- Fills the side gap between a track roller and its welded frame, once the roller is already in place.
- Axle: 30 mm diameter, fixed. It lies in a seat that is open toward the belt.
- One face meets the frame plate. The other meets a sleeve on the axle, 42 mm outside diameter.
- Gap: 2 mm nominal, between 0.5 and 3 mm after welding.
- From the axle's centre toward the belt, the frame plate ends at 28 mm and the belt begins at 55 mm.
- An M12 bolt, tightened to about 20 kN, squeezes it.
- It must come out again after years in mud, with a simple hook.
- 1440 a year, at the nominal gap.

Since the axle is already seated, a closed washer can't go on. The shim is a fork that slides in astride the axle: a 30.4 mm slot with a round root, in a plate 48 mm wide. That width covers the 42 mm sleeve with 3 mm to spare each side.

The frame's seat is as wide as the slot and opens the other way, so only the two flanks beside the axle are pressed from both faces. Within the sleeve's 0.3 mm chamfers they make about 210 mm², so 20 kN presses them with 95 MPa. S355 takes that easily.

A tab reaches 40 mm from the axle's centre, 12 mm beyond the frame plate and 15 mm short of the belt. Its 8 mm hole begins just where the plate ends, so a hook can draw the shim out. The track comes off first: the legs start 21 mm behind the axle's centre and must pass its 15 mm radius too, so they come clear only after 36 mm, and the belt leaves 15 mm.

Laser cutting suits a flat outline in several thicknesses: 2 mm is the normal one, and the same profile in 0.5 to 3 mm covers the welding spread. Zinc plating keeps it from rusting fast.

CAD program (CadQuery, mm):

```python
"""Track shim."""

import cadquery as cq

ROLLER_BEARING = (30, 72, 19)
ROLLER_SEAL = (42, 72, 8)
AXLE_SHIM_T = 2  # each wheel goes into its welded fork with so much room a side; the shims that fill it are picked from 0.5 to 3
AXLE_SHIM_HOLE = 8
ROLLER_TAB = 40
AXLE_PLAY = 0.4

bearing = ROLLER_BEARING
seal = ROLLER_SEAL
tab = ROLLER_TAB

half, legs = seal[0] / 2 + 3, seal[0] / 2

slot = (
    cq.Workplane("XY")
    .center(-legs, 0)
    .slot2D(2 * legs + bearing[0] + AXLE_PLAY, bearing[0] + AXLE_PLAY)
    .extrude(AXLE_SHIM_T)
)
hole = (
    cq.Workplane("XY")
    .center(tab - AXLE_SHIM_HOLE, 0)
    .circle(AXLE_SHIM_HOLE / 2)
    .extrude(AXLE_SHIM_T)
)

result = (
    cq.Workplane("XY")
    .center((tab - legs) / 2, 0)
    .rect(tab + legs, 2 * half)
    .extrude(AXLE_SHIM_T)
    .edges("|Z and <X")
    .fillet(3)
    .edges("|Z and >X")
    .fillet(12)
    .cut(slot)
    .cut(hole)
)
```
